On a tracked pool robot, idle rollers press the endless track inward so that it wraps its drive pulley. This brief is for the roller. Positions are in mm along its axis from the robot's centre plane.

- It turns on a fixed ABS post, 38 diameter at 168, tapering 0.6° a side to its end at 197.5. A shoulder stands at 168.5 and a cover at 200.5.
- The track lies at 172 to 197. The tips of its outer lugs should run 27 from the post's axis between 175 and 194, and slope back by 2.5 to either edge of the track. The track turns 71° there.
- The track is 1.2 % too short for its path and has no tensioner. It is laid on first; the roller is then pushed on by hand from the outer end and must tighten it.
- Track tension: 50 N at rest, 222 N at a stall.
- Water is the only lubricant; some grit.
- 160,000 a year.

Fitting it is the hard part, because the roller has to stretch the track on its way in. Its inner end is therefore a cone, rising from 21.3 to 27.1 mm radius over 6 mm. It slips in over the slack lugs and wedges them down as it is pushed home.

At a stall the track presses with 2 × 222 × sin 35.5° = 258 N. Over the 38 × 27 mm where bore and post meet that is 0.25 MPa, light enough for plain acetal on ABS in water, so no bearing is needed. The bore follows the post's taper with 0.25 mm of play a side, and a chamfer leads it on.

I injection mould it. A solid roller would sink and cool slowly, so an annular hollow, 23 mm deep from the outer end, leaves a tread of 2.3 to 2.7 mm and a hub of about 2.3 mm. The mould parts between cone and tread, which keeps the seam off the running surface. The hub alone reaches on to 200 and stops against the cover.

The model, in CadQuery:

```python
"""Guide roller."""

import math
import cadquery as cq

DRAFT, LEAST_DRAFT = 0.6, 0.5
PLAY = 0.25  # a side, in running fits
ROLLER_D = 54
ROLLER_POST_D, ROLLER_X0, ROLLER_CONE = 38, 169, 6
FLANGE_X0 = 197.5
FLANGE_X1 = 200


def make_guide_roller():
    """Its inner end is a cone, which presses down and tightens the track as the roller is pushed on"""
    x0, x1, hub, bore = ROLLER_X0 + ROLLER_CONE, FLANGE_X0 + 0.5, ROLLER_POST_D + 4.6, ROLLER_POST_D + 2 * PLAY
    groove = ROLLER_D - 4.8
    lean = (x1 - x0) * math.tan(math.radians(LEAST_DRAFT))
    hub_lean = (FLANGE_X1 - x1) * math.tan(math.radians(1))

    roller = (
        cq.Workplane("XZ")
        .polyline([
            (0, ROLLER_X0),
            (hub / 2, ROLLER_X0),
            (ROLLER_D / 2 + 0.1, x0),
            (ROLLER_D / 2 - 0.12, x1),
            (groove / 2, x1),
            (groove / 2 - lean, x0),
            (hub / 2 + lean, x0),
            (hub / 2, x1),
            (hub / 2 - hub_lean, FLANGE_X1),
            (0, FLANGE_X1),
        ])
        .close()
        .revolve(360, (0, 0), (0, 1))
        .edges(cq.selectors.RadiusNthSelector(-2))  # the rim's outer edge
        .fillet(1)
    )

    inner_end = cq.Workplane("XY", origin=(0, 0, ROLLER_X0))
    post_hole = inner_end.circle(bore / 2).extrude(FLANGE_X1 - ROLLER_X0, taper=DRAFT)
    lead_in = inner_end.circle((bore + 1.4) / 2).extrude(1.5, taper=30)
    return roller.cut(post_hole).cut(lead_in)


result = make_guide_roller()
```
